The body of a tilting camera head, sealed for 10 m of water. Datum: the tilt axis at the head's middle.

- Yoke arms stand 126 mm apart; the yoke's floor is 109 mm below the axis.
- A 15 mm trunnion enters each side, in a 15 × 24 × 5 bearing (51.5 to 56.5 mm out) and a 15 × 24 × 5 seal (56.8 to 61.8 mm).
- Covers close the front, 44 mm ahead, and the rear, 46 mm behind. Each has eight M3 screws on a 65 mm radius and a 116 × 2 O-ring.
- A chassis lies 2 mm behind the axis on three M3 threads: 42 mm above and below the axis at 16 mm to the left, and 43 mm above it at 9 mm to the right. Its 36 × 40 mm camera points forward.
- A 50 mm gear turns on the axis inside.
- Two 4 mm stop pins stand in the left side, 25.7 mm up, 11.1 mm fore and aft.

15 a year.

Both ends must open, and both tilt bearings must line up. So the shell is one piece of 6061-T6, milled as a tube with a web across it.

Outside it is 139 mm round, flattened to 124 mm across, which leaves 1 mm to each yoke arm, and to 126 mm in height. A rib 40 mm wide stands 10 mm below the front 64 mm. Its corner swings on an 85 mm radius, clear of the yoke's floor.

The rooms have a 56 mm radius, cut off at 100 mm across. That leaves side walls 12 mm thick, deep enough for bearing and seal in one 10.5 mm seat, with a ledge behind the bearing.

The 6 mm web ends 2 mm behind the axis and carries the chassis. Its window, 100 × 60 mm, lets the 50 mm gear turn and the camera reach forward.

Seal grooves run on a 58.9 mm radius, between the rooms and the screws. The covers' screw threads are blind.

The model, in build123d:

```python
"""Head shell."""

import math
from functools import cache
from build123d import *

PITCH = {3: 0.5, 4: 0.7, 5: 0.8, 6: 1, 8: 1.25, 10: 1.5}  # ISO metric coarse
GROOVE = {1.5: (2.1, 1.1), 2: (2.8, 1.5), 3: (4, 2.3)}  # O-ring cord: width and depth of its groove
LEAD_IN = 0.5  # chamfer on seats and shaft ends
DOWEL_FIT = 0.02  # a dowel's hole is reamed this much under to hold it, and over to slide on it
STOP_PIN = 4
SMALL_BEARING_SEAT = 23.98
YOKE_D = 36
HEAD_R, HEAD_W, HEAD_H, HEAD_REAR, HEAD_FRONT = 69.5, 124, 126, -46, 44
HEAD_SCREWS = [(65 * math.cos(math.radians(q + a)), 65 * math.sin(math.radians(q + a))) for q in (0, 90, 180, 270) for a in (26, 64)]
HEAD_ROOM_R, HEAD_ROOM_W, HEAD_RING_R, HEAD_WEB, HEAD_WINDOW = 56, 100, 58.9, (-2, 4), 60
SKID_W, SKID_H, SKID_L, SKID_R = 40, 10, 64, 5
TILT_BEARING_X = 51.5
TILT_RANGE = 110
HEAD_STOP_R = 28  # two pins meet the left yoke arm a degree beyond the tilt's range
HEAD_STOP_ANGLE = math.radians(180 - TILT_RANGE - 1) - math.asin((YOKE_D + STOP_PIN) / 2 / HEAD_STOP_R)
HEAD_STOPS = [(HEAD_STOP_R * math.cos(HEAD_STOP_ANGLE), s * HEAD_STOP_R * math.sin(HEAD_STOP_ANGLE)) for s in (-1, 1)]
CHASSIS_SCREWS = [(-16, -42), (-16, 42), (9, 43)]
UP = (0, 0, 1)
DOWN = (0, 0, -1)
LEFT = (-1, 0, 0)


def level(points, z):
    return [(x, y, z) for x, y in points]


def spots(points, way=UP):
    """A place at each point, with its z along way."""
    return [Location(Plane(origin=p, z_dir=way)) for p in points]


def half_section(points):
    """The face that a turned piece is revolved from: (radius, height) pairs."""
    return Face(Wire.make_polygon([(r, 0, z) for r, z in points]))


def cutter(points):
    return Solid.revolve(half_section(points), 360, Axis.Z)


def plain(d, depth, lead=0):
    """A hole with a flat end, or one that goes through; lead chamfers its mouth."""
    mouth = [(d / 2 + lead, 0), (d / 2, -lead)] if lead else [(d / 2, 0)]
    return cutter([(0, 0), *mouth, (d / 2, -depth), (0, -depth)])


def blind(d, depth, core, end):
    """A finished diameter in a drilled hole that runs on to end, with the drill's point."""
    return cutter([(0, 0), (d / 2, 0), (d / 2, -depth), (core / 2, -depth), (core / 2, -end), (0, -end - core / 2 * math.tan(math.radians(20)))])


def tapped(d, depth):
    return blind(d, depth, d - PITCH[d], depth + 2 * PITCH[d])


def dowelled(d, depth, fit=-DOWEL_FIT):
    return blind(d + fit, depth, d - 0.2, depth + 1)


def holes(tool, points, way=UP):
    """Cuts the tool into the piece that is being built, at each point of a face that looks along way."""
    with Locations(*spots(points, way)):
        add(tool, mode=Mode.SUBTRACT)


def loop(length, width, radius):
    """A rounded rectangle, a slot or a circle, as a face on XY."""
    with BuildSketch(mode=Mode.PRIVATE) as shape:
        if min(length, width) - 2 * radius > 0.01:
            RectangleRounded(length, width, radius)
        elif length - width > 0.01:
            SlotOverall(length, width)
        else:
            Circle(radius)
    return shape.face()


def ring_groove(path, cord, place):
    """Cuts an O-ring's groove along path (length, width, corner radius) into the face at place."""
    (length, width, radius), (wide, deep) = path, GROOVE[cord]
    band = Face(loop(length + wide, width + wide, radius + wide / 2).outer_wire(), [loop(length - wide, width - wide, radius - wide / 2).outer_wire()])
    add(Solid.extrude(band, (0, 0, -deep)).moved(place), mode=Mode.SUBTRACT)


def circle_path(radius):
    return (2 * radius, 2 * radius, radius)


def head_outline():
    with BuildSketch(mode=Mode.PRIVATE) as outline:
        Circle(HEAD_R)
        Rectangle(HEAD_W, HEAD_H, mode=Mode.INTERSECT)
    return outline.sketch


@cache
def make_head_shell():
    """x is the tilt axis, y is up, z points to the rear."""
    with BuildPart() as shell:
        with BuildSketch(Plane.XY.offset(-HEAD_FRONT)):
            add(head_outline())
        extrude(amount=HEAD_FRONT - HEAD_REAR)
        with BuildSketch(Plane.XY.offset(-HEAD_FRONT)):
            with Locations((0, -HEAD_H / 2)):
                RectangleRounded(SKID_W, 2 * SKID_H, SKID_R)
        extrude(amount=SKID_L)
        for start, end in ((-HEAD_FRONT, -HEAD_WEB[1]), (-HEAD_WEB[0], -HEAD_REAR)):
            with BuildSketch(Plane.XY.offset(start)) as room:
                Circle(HEAD_ROOM_R)
                Rectangle(HEAD_ROOM_W, 2 * HEAD_R, mode=Mode.INTERSECT)
                fillet([v for v in room.vertices() if abs(v.Y) > 1], 12)
            extrude(amount=end - start, mode=Mode.SUBTRACT)
        with BuildSketch():
            RectangleRounded(HEAD_ROOM_W, HEAD_WINDOW, 8.5)
        extrude(amount=20, both=True, mode=Mode.SUBTRACT)
        for z, way in ((-HEAD_REAR, UP), (-HEAD_FRONT, DOWN)):
            ring_groove(circle_path(HEAD_RING_R), 2, spots([(0, 0, z)], way)[0])
            holes(tapped(3, 7.5), level(HEAD_SCREWS, z), way)
        holes(plain(3, HEAD_WEB[1] - HEAD_WEB[0]), level(CHASSIS_SCREWS, -HEAD_WEB[0]))
        for s in (-1, 1):
            holes(plain(SMALL_BEARING_SEAT, HEAD_W / 2 - TILT_BEARING_X, LEAD_IN), [(s * HEAD_W / 2, 0, 0)], (s, 0, 0))
            holes(plain(21, (HEAD_W - HEAD_ROOM_W) / 2), [(s * HEAD_W / 2, 0, 0)], (s, 0, 0))
        holes(dowelled(STOP_PIN, 6), [(-HEAD_W / 2, *at) for at in HEAD_STOPS], LEFT)
    return shell.part


result = make_head_shell()
```
